In a roller pump for dosing, this shaft is turned by a gear and drives three rollers by friction alone. Take z = 0 at the rear face of the rear bush. Two sintered bushes of 3 mm bore stand at z = 0 to 4 and 14.5 to 18.5. The gear, with a 3.08 mm bore, must be fixed at z = 4.2 to 8.2 and goes on from the front. The rollers, 11 mm in diameter, surround the shaft from z = 19.7 to 27.8 and load it with 20 N sideways at z = 24, at 3010 rpm. Beyond them a rotor begins at z = 28.5, with a 2.4 mm hole on the axis; the motor's face lies at z = -2.5. When the pump head is refitted the rollers are pushed on endwise and have to part by themselves. The air is damp. 60,000 are needed yearly.

Damp air and a running surface that must stay smooth lead to 316 stainless steel. Bar already ground to 2.98 mm is knurled, turned to its cone and rear chamfer, and cut off on an automatic lathe. The knurl has to follow the grinding, which would take off its crests.

Journals and roller track are one diameter, 2.98 mm, which leaves 0.02 mm in the bushes. The load acts 7.5 mm beyond the middle of the front bush: 20 × 7.5 = 150 N mm on a section modulus of 2.6 mm³ gives 58 MPa, which is modest for this steel.

The gear is held by a straight knurl, 3.2 mm over its crests, under its 4 mm width only. The rest of the shaft slips through the gear's bore without scoring.

The front end tapers to 1.6 mm over 1.5 mm. This cone spreads the rollers as the head goes on, and its tip ends at z = 28.5, level with the rotor's hole.

The model, in FreeCAD:

```python
"""Spindle."""

import FreeCAD as App
import Part
from FreeCAD import Vector

GEAR_W = 4
GEAR_Z = 4.2
SPINDLE_D, SPINDLE_L, SPINDLE_Z = 2.98, 29, -0.5  # ground smooth for bushes and rollers
NOSE_D, NOSE_L = 1.6, 1.5  # its cone parts the rollers as the head goes on
KNURL_D = 3.1  # under the gear only: straight, 3.2 over the crests, drawn plain


def turned(*points):
    """Revolves (r, z) about z."""
    outline = [Vector(r, 0, z) for r, z in points]
    face = Part.Face(Part.makePolygon(outline + outline[:1]))
    return face.revolve(Vector(0, 0, 0), Vector(0, 0, 1), 360)


def spindle_profile(d):
    """(r, z) of the spindle with journals of diameter d."""
    r, end = d / 2, SPINDLE_Z + SPINDLE_L
    seat = [(r, GEAR_Z), (KNURL_D / 2, GEAR_Z), (KNURL_D / 2, GEAR_Z + GEAR_W), (r, GEAR_Z + GEAR_W)] if d < KNURL_D else []
    return [(0, SPINDLE_Z), (r - 0.3, SPINDLE_Z), (r, SPINDLE_Z + 0.3), *seat, (r, end - NOSE_L), (NOSE_D / 2, end), (0, end)]


result = turned(*spindle_profile(SPINDLE_D))
Part.show(result)
```
